This piece carries one column of a crib and slides 75 mm across the stand.

Datum: middle of the end frame at floor level; x across, y into the crib, z up. The column, bore 76.8 x 30.8 mm, stands at x 0, y 12 with its foot at z 446; two 4 mm blind rivets enter its inner face at x ±22, z 462. The steel track fills y 21 to 24, z 374 to 418. Rollers and a back plate hang on three 4 mm rivets at x -33, 5 and 43, z 394, and need a face at y 24.3. The yoke's top is at z 425.

An upright lock pin at x 61, y 22.5 has a 9 mm nose, 14 mm long, tip at z 413, then a 7 x 16 mm spring on a 5 mm stem. It lifts 6.5 mm, and its finned knob must stay up after a quarter turn. The fin is 19 mm long and lies along y while the pin is down. Cloth hangs at y 35.

Load: 320 N down the column, 200 N of which may act 233 mm to one side. Quantity: 50,000 a year.

The column stands 10.5 mm to one side of the track's middle, so 320 N also twists the carriage with 3.4 N·m. A cheek along the track takes that. It runs down the full 44 mm of the track, where the twist becomes a pair of forces of about 80 N. The cheek is 3.3 mm thick at the rivets, with six ribs on its free side.

The material is PA6 with 30 % glass, injection moulded, with the hollow side down. The deck is 122 x 42.5 mm, passes 0.5 mm above the yoke and stays 2.5 mm clear of the cloth. A hollow spigot 30 mm tall fills the column with 0.2 mm a side.

The lock pin runs in a 13 mm boss that ends 0.5 mm above the track, so the nose is guided close to where it is loaded. The spring seats under 3 mm of deck. Two ledges 6 mm high flank the knob: lifted 6.5 mm and turned, its fin rests across them. With the 200 N to one side, one outer rivet takes about 790 N down and the other about 470 N up, which must be tested.

The model, in CadQuery:

```python
"""Near carriage."""

import cadquery as cq
from math import radians, tan

WALL, DRAFT, FIT = 2.5, 1, 0.2
SLOPE = tan(radians(DRAFT))
RIVET_HOLE = 4.2
YOKE_TOP = 425
GAP = 0.5
NOSE_D = 9
NOSE_L = 14
STEM_D = 5
BITE = 5
DRAW = 6.5
SPRING_D = 7
SPRING_L = 16
SEAT = 3
SPRING_END = NOSE_L + SPRING_L
KNOB_AT, PLAY = SPRING_END + SEAT, 0.3
LEDGE_H = BITE + 1
TRACK_Y = 21
TRACK_Z = 396
TRACK_T = 3
TRACK_H = 44
GLIDE_X = 5
GLIDE_Z = 394
GLIDE_L = 100
ROLLER_X = 38
CARRIAGE_X, CARRIAGE_Y, CARRIAGE_Z = (-47, 75), (-10, 32.5), YOKE_TOP + GAP
LOCK_X, LOCK_Y, LOCK_Z = 61, TRACK_Y + TRACK_T / 2, TRACK_Z + TRACK_H / 2 - BITE
CHEEK_Y = TRACK_Y + TRACK_T + PLAY
CHEEK_T = 3.3
COLUMN_Y = 12
COLUMN_Z = LOCK_Z + KNOB_AT
OUTER = (80, 34, 6)
OUTER_WALL = 1.6
BORE = tuple(v - n * (OUTER_WALL + FIT) for v, n in zip(OUTER, (2, 2, 1)))
SPIGOT_H, COLUMN_RIVET_X, COLUMN_RIVET_Z = 30, 22, 16


def block(at, size, height, taper=DRAFT, up=1):
    """A rounded prism that narrows as it rises from the plane."""
    width, depth, radius = size
    profile = cq.Sketch().rect(width, depth).vertices().fillet(radius)
    plane = cq.Plane(origin=at, xDir=(1, 0, 0), normal=(0, 0, up))
    return cq.Workplane(plane).placeSketch(profile).extrude(height, taper=taper)


def shrunk(size, wall):
    return size[0] - 2 * wall, size[1] - 2 * wall, max(size[2] - wall, 1)


def pierced(blank, places, d=RIVET_HOLE):
    """Holes through the near wall, along y."""
    for place in places:
        blank = blank.cut(cq.Workplane("XZ", origin=place).circle(d / 2).extrude(6, both=True))
    return blank


COLUMN_RIVETS = [
    (x, COLUMN_Y + OUTER[1] / 2, COLUMN_Z + COLUMN_RIVET_Z) for x in (-COLUMN_RIVET_X, COLUMN_RIVET_X)
]
GLIDE_RIVETS = [(GLIDE_X + x, CHEEK_Y + CHEEK_T, GLIDE_Z) for x in (-ROLLER_X, 0, ROLLER_X)]
CARRIAGE_HOLES = GLIDE_RIVETS + COLUMN_RIVETS

(x0, x1), (y0, y1) = CARRIAGE_X, CARRIAGE_Y
plan, middle, deck = (x1 - x0, y1 - y0, 7), ((x0 + x1) / 2, (y0 + y1) / 2), COLUMN_Z - SEAT
carriage = (
    block((*middle, CARRIAGE_Z), plan, COLUMN_Z - CARRIAGE_Z)
    .faces(">Z")
    .edges()
    .fillet(2)
    .cut(block((*middle, CARRIAGE_Z), shrunk(plan, WALL), deck - CARRIAGE_Z))
)
for x in (-7.5, 7.5):  # ledges for the knob's fin
    carriage = carriage.union(block((LOCK_X + x, LOCK_Y, COLUMN_Z), (WALL, 10, 1), LEDGE_H))

# Spigot for the column, ribs, and the cheek that runs along the track
carriage = carriage.union(block((0, COLUMN_Y, COLUMN_Z), BORE, SPIGOT_H, 0.5)).cut(
    block((0, COLUMN_Y, COLUMN_Z + SPIGOT_H), shrunk(BORE, WALL + 0.1), SPIGOT_H, 0.5, up=-1)
)
depth = deck - TRACK_Z + TRACK_H / 2
cheek = (GLIDE_L, CHEEK_T + 1.2 * (deck - GLIDE_Z) * SLOPE, 1)
carriage = carriage.union(block((GLIDE_X, CHEEK_Y + CHEEK_T / 2, deck), cheek, depth, 0.6, up=-1))
for x in (-34, -14, 14, 34):
    carriage = carriage.union(
        block((x, middle[1], deck), (2.4, plan[1] - WALL, 0.5), deck - CARRIAGE_Z, 0.6, up=-1)
    )
for x in (-29, -19, -9, 9, 19, 29):
    carriage = carriage.union(block((GLIDE_X + x, y1 - 3.7, deck), (2.8, 6.5, 0.8), depth, 0.55, up=-1))
for size, x, y in (
    ((13, 13, 6), LOCK_X, LOCK_Y),
    ((6, CHEEK_T + 0.8, 1), LOCK_X - 6, CHEEK_Y + CHEEK_T / 2),
):
    carriage = carriage.union(block((x, y, deck), size, SPRING_END - BITE - GAP, 0.6, up=-1))
carriage = carriage.union(block((LOCK_X, y1 - 3, deck), (2.4, 4, 0.5), deck - CARRIAGE_Z, 0.5, up=-1))

# guide of the plunger
lock = cq.Vector(LOCK_X, LOCK_Y, LOCK_Z)
carriage = (
    carriage.cut(cq.Solid.makeCone(NOSE_D / 2 + 0.3, NOSE_D / 2 + 0.1, NOSE_L + DRAW, lock))
    .cut(cq.Solid.makeCone(SPRING_D / 2 + 0.55, SPRING_D / 2 + 0.25, SPRING_END, lock))
    .cut(cq.Solid.makeCylinder(STEM_D / 2 + PLAY / 2, KNOB_AT, lock))
)

result = pierced(carriage, CARRIAGE_HOLES)
```
